An antenna has to stand beside the upper rail of a mobile robot, and this part holds it. Quantity: ten a year.

The rail is 20 mm wide with a slot along the middle of its top, which takes M5 nuts; that slot, at the antenna's station, is the datum. The antenna screws onto an N bulkhead jack that needs a 16.2 mm hole in a wall of about 3 mm. Below the wall the jack has a 20 mm hexagon, and its cable drops straight down, so both must clear the rail and leave room for a spanner. The jack's shell needs metal contact for its ground.

You have 60 mm along the rail, centred on the datum, and 70 mm outward from the slot. The antenna rises 180 mm; allow for a 20 N knock at its tip. People reach past it.

A flat plate is enough: 65 x 34 mm of 3 mm 5052, laser-cut and tumbled because hands pass it. It stays bare, since a coat would insulate the jack's shell from the plate.

The jack's hole is 38 mm from the slot. The hexagon's corners reach 11.5 mm from its axis, which leaves 16 mm to the rail's edge for a spanner and the cable.

Two 5.5 mm holes, 18 mm apart along the slot, take M5 screws; a single one would let the plate swing. The 34 mm width leaves 9 mm of metal each side of the jack's hole.

A 20 N knock at 180 mm gives 3.6 N m. The weakest section is through the two screw holes, 23 mm of metal: 3,600 / (23 x 3² / 6) = 104 MPa, about half the yield stress. The jack's hole leaves only 17.8 mm, but the jack bears on the plate on both sides of that section, so about half the moment crosses it: 1,800 / (17.8 x 3² / 6) = 67 MPa.

The part in CadQuery (millimetres):

```python
"""Upright plate."""

import cadquery as cq

CLEAR = {3: 3.4, 4: 4.5, 5: 5.5, 6: 6.6, 8: 9}  # ISO 273 medium
N_HOLE = 16.2
CELL = 20
PLATE_T = 3
UPRIGHT_OUT = 38
ANTENNA_PLATE_W = 34
ANTENNA_SCREWS = [(0, -9), (0, 9)]

out = UPRIGHT_OUT
length = CELL / 2 + out + ANTENNA_PLATE_W / 2

plate = (
    cq.Workplane("XY")
    .box(length, ANTENNA_PLATE_W, PLATE_T, centered=(False, True, False))
    .translate((-CELL / 2, 0, 0))
    .edges("|Z")
    .fillet(4)
)
plate = plate.cut(
    cq.Workplane("XY").pushPoints(ANTENNA_SCREWS).circle(CLEAR[5] / 2).extrude(PLATE_T)
)
plate = plate.cut(
    cq.Workplane("XY").center(out, 0).circle(N_HOLE / 2).extrude(PLATE_T)  # N bulkhead
)

result = plate
```
